- Supports the upper end of a sloping roller track on which rejected discs wait.
- Datum: z = 0 at the deck, y = 0 at the track's centreline.
- Track: two parallel rails, 168 mm over their outer faces. Each has an M6 cross thread at z = 190.5, open to the outside. The track falls 3° along x.
- A guide flange runs 23 mm above those threads, outside the rails.
- Deck: M8 threads at y = ±35 mm, in line along x with the track's cross threads.
- Load: 400 N downward. Knocks along the track are taken by another support, at the track's middle. Discs that wait below that support, and the knock of the next one, tip the track and pull this stand upward with up to 530 N.
- The height is fixed; there is no adjustment.
- 12 a year.

With only 400 N to carry and 530 N to hold down, a bent strip does the job: 40 × 5 mm flat bar in mild steel, folded into a U and powder coated. Two bends replace a base, two legs and their welds.

The legs stand 168 mm apart inside, so they lie against the rails' outer faces and the M6 screws pull nothing out of shape. They end 12 mm above the screw holes, which leaves about 10 mm under the sloping guide flange.

Each leg has a single 6.6 mm hole. The track can turn about those two screws as it is fitted and takes up its 3° by itself, so the foot stays flat on the deck and needs no angled bend.

Two 9 mm holes in the base take the deck screws between the legs. Pressed down, each leg carries 200 N, 1 MPa. The bend's outer radius of 10 mm puts the leg 7.5 mm outside the base's flat, which bends the base with 1.5 N·m, only 9 MPa. The upward pull is the harder case: 265 N on each leg, 51.5 mm outside its deck screw, makes 13.6 N·m. Beside the 9 mm hole that is 106 MPa, under half of mild steel's yield of 235 MPa.

CAD program (CadQuery, mm):

```python
"""High track stand."""

import cadquery as cq

DECK = 820  # top of the deck above the floor
LINE_Z = 1060
CLEAR = {3: 3.4, 4: 4.5, 5: 5.5, 6: 6.6, 8: 9, 10: 11, 12: 13.5, 16: 17.5}

REACH = 200
TRACK_GAUGE = 140
TRACK_W = 28
TRACK_FALL = 3
WHEEL_PITCH = 51
TRACK_PLACE = (
    cq.Location((-REACH, 0, LINE_Z - 3))
    * cq.Location((0, 0, 0), (0, 1, 0), -TRACK_FALL)
    * cq.Location((65, 0, 0))
)  # the upper end, on the wheels' tops
TRACK_HOLES = [(-WHEEL_PITCH * k, 0, -42) for k in (3, 10)]
STAND_HOLES = [(TRACK_PLACE * cq.Location(hole)).toTuple()[0] for hole in TRACK_HOLES]
STAND_T, STAND_BOLTS = 5, [(0, -35), (0, 35)]


def stirrup(inside, width, height, bolts):
    """A bent U on z = 0, with holes across its legs at a height."""
    top = height + 12
    inner = (
        cq.Workplane("XY", origin=(0, 0, STAND_T))
        .box(width, inside, top, centered=(True, True, False))
        .edges("|X and <Z")
        .fillet(STAND_T)
    )
    leg_holes = (
        cq.Workplane("XZ", origin=(0, 0, height))
        .circle(CLEAR[6] / 2)
        .extrude(inside, both=True)
    )
    bolt_holes = cq.Workplane("XY").pushPoints(bolts).circle(CLEAR[8] / 2).extrude(STAND_T)
    return (
        cq.Workplane("XY")
        .box(width, inside + 2 * STAND_T, top, centered=(True, True, False))
        .edges("|X and <Z")
        .fillet(2 * STAND_T)
        .cut(inner)
        .cut(leg_holes)
        .cut(bolt_holes)
    )


width = 40

result = stirrup(TRACK_GAUGE + TRACK_W, width, STAND_HOLES[0][2] - DECK, STAND_BOLTS)
```
